A drone's rotor boom is a thin plastic shell, bolted under the wing by two M6 screws. Tightening them would crush the shell, so something must take the clamping force past it.

Heights from the boom's underside, along the screw's axis:
- 0 mm: steel washer, 18 mm outside and 6.4 mm inside.
- 57 mm: flat seat on the wing's aluminium fitting, 12 mm wide.
- Between them an M6 screw runs the full length.
- A connector's flange ends 9 mm from the axis at one of the screws.

Requirements:
- Clamping force 9 kN; the rotors add or remove up to 1 kN.
- The joint must not settle in heat or under vibration.
- Two screws in each boom and two booms in each aircraft: 400 pieces a year.

Washer, post and wing fitting must form one stack of metal, so that no plastic lies in the clamped path and creeps. A plain aluminium tube does this, sawn to length, tumbled and anodised, if it stands a little proud of the shell.

The outside diameter is 12 mm, as wide as the fitting's seat, so no part of the wall hangs over its edge. It also stays 3 mm clear of the connector's flange. The 7 mm bore passes the M6 screw with 0.5 mm all round.

The wall has a section of 0.785 x (144 - 49) = 75 mm². At 9 kN it sees 121 MPa, and with another 1 kN 134 MPa, about half the yield of 6061-T6. The clamping force is nine times what the rotors can take away, so the joint stays shut. A post of 57 mm would end flush with the bare shell. The washer reaches 3 mm past the post all round, so it would land first on the shell's 0.12 mm of paint and press on plastic, which creeps. So the post is 57.4 ± 0.1 mm long, with the surplus standing out below the boom. At 134 MPa it shortens by 134 / 69,000 x 57.3 = 0.11 mm, so even the shortest post keeps the washer 0.3 - 0.12 - 0.11 = 0.07 mm off the paint. The saw has to hold that length and leave square ends.

The part in OpenSCAD (millimetres):

```openscad
// Boom post. It reaches from just below the boom to the wing's hard point, so that a boom screw clamps metal only. Z runs up from the boom's underside.

$fn = 96;

BOOM_Z = 495;
BOOM_HALF = 20;
BOOM_BOTTOM = BOOM_Z - BOOM_HALF;
POST_SEAT = 532;
BOOM_POST = [12, 7];
POST_PROUD = 0.4;  // stands out below the boom, and keeps the washer off the painted shell

size = BOOM_POST;
length = POST_SEAT - BOOM_BOTTOM + POST_PROUD;  // 57.4, held to 0.1 either way

translate([0, 0, -POST_PROUD])
    linear_extrude(height = length)
        difference() {
            circle(d = size[0]);
            circle(d = size[1]);
        }
```
